- Job: hold the root of a drone's arm between two centre plates. The pieces work in facing pairs, one against each plate.
- Plates: 2 mm thick, 45 mm apart.
- Arm: a round sleeve 35 mm across, its axis midway between the plates.
- Each arm is held at two places, 84 and 138 mm from the aircraft's centre. Six arms stand 60° apart.
- Load: 150 N of lift at 850 mm radius. That gives 107 N m at the outer place, and about 2.1 kN between sleeve and support. As a couple in the two plates it is 2.3 kN.
- An M4 screw from above, at 84 mm radius, must set the arm's rotation through a 4 mm hole in the sleeve.
- An arm must come out without parting the plates.
- Outdoors, salt air.
- 1,200 pieces a year.

With 1,200 pieces a year, one shape should serve above and below the arm, at both radii. I mill it from 6061-T6 and anodise it against salt. The outline and the half-round seat are open profiles, cut in one set-up.

The piece is 54 mm wide and 10 mm thick. Its split face stops 0.4 mm short of the arm's axis, so a pair keeps a 0.8 mm gap and the bolts squeeze the sleeve. Two 4.5 mm holes, 22 mm each side of the axis, take M4 bolts through both plates. That leaves 1.75 mm of metal between the hole and the seat's chamfer at the split. Once the locating screw is out of the sleeve, slackening the arm's four nuts frees the arm while the bolts keep the plates together.

A 4.1 mm dowel hole, 6.2 mm deep and 14 mm off centre, lets a bonded dowel carry the couple into the plate if friction gives. The middle hole is threaded M4 through the 5 mm crown for the locating screw. Every piece has it, though only the upper inner one uses it.

CAD program (FreeCAD, mm):

```python
"""Root clamp. Half of a clamp; two lie face to face round the root sleeve, a gap apart, so that the bolts squeeze it."""

import math

import FreeCAD as App
import Part
from FreeCAD import Vector

CLEAR = {3: 3.4, 4: 4.5, 5: 5.5}
LEAD_IN = 0.5
PLATE_GAP = 45
CLAMP_L, CLAMP_W, CLAMP_BOLT, CLAMP_SPLIT = 54, 10, 22, 0.4
DOWEL_Y = 14
DOWEL_HOLE = 4.1
DOWEL_DEPTH = 6.2
SOCKET_D = 35
LOCATOR = 4


def rod(at, along, d, length):
    return Part.makeCylinder(d / 2, length, at, along)


def drilled(at, along, d, depth):
    """A blind hole that ends in the drill's point."""
    point = Part.makeCone(d / 2, 0, 0.3 * d, at + along * depth, along)
    return rod(at, along, d, depth).fuse(point)


x = -CLAMP_W / 2
top = PLATE_GAP / 2
socket_y = math.sqrt((SOCKET_D / 2) ** 2 - CLAMP_SPLIT ** 2)
outline = Part.makePolygon([
    Vector(x, socket_y, CLAMP_SPLIT),
    Vector(x, CLAMP_L / 2, CLAMP_SPLIT),
    Vector(x, CLAMP_L / 2, top),
    Vector(x, -CLAMP_L / 2, top),
    Vector(x, -CLAMP_L / 2, CLAMP_SPLIT),
    Vector(x, -socket_y, CLAMP_SPLIT),
])
socket = Part.Arc(
    Vector(x, -socket_y, CLAMP_SPLIT),
    Vector(x, 0, SOCKET_D / 2),
    Vector(x, socket_y, CLAMP_SPLIT),
).toShape()
profile = Part.Face(Part.Wire(outline.Edges + [socket]))
clamp = profile.extrude(Vector(CLAMP_W, 0, 0))

lead_in_edges = [
    e for e in clamp.Edges
    if abs(e.CenterOfMass.x) < 1e-4
    and abs(e.CenterOfMass.z - CLAMP_SPLIT) < 1e-4
    and abs(e.CenterOfMass.y) < CLAMP_BOLT
]
clamp = clamp.makeChamfer(LEAD_IN, lead_in_edges)

up = Vector(0, 0, 1)
for y in (CLAMP_BOLT, -CLAMP_BOLT):
    clamp = clamp.cut(rod(Vector(0, y, 0), up, CLEAR[4], PLATE_GAP))
clamp = clamp.cut(drilled(Vector(0, DOWEL_Y, top), Vector(0, 0, -1), DOWEL_HOLE, DOWEL_DEPTH))
clamp = clamp.cut(rod(Vector(0, 0, 0), up, LOCATOR, PLATE_GAP))

result = clamp.removeSplitter()
Part.show(result)
```
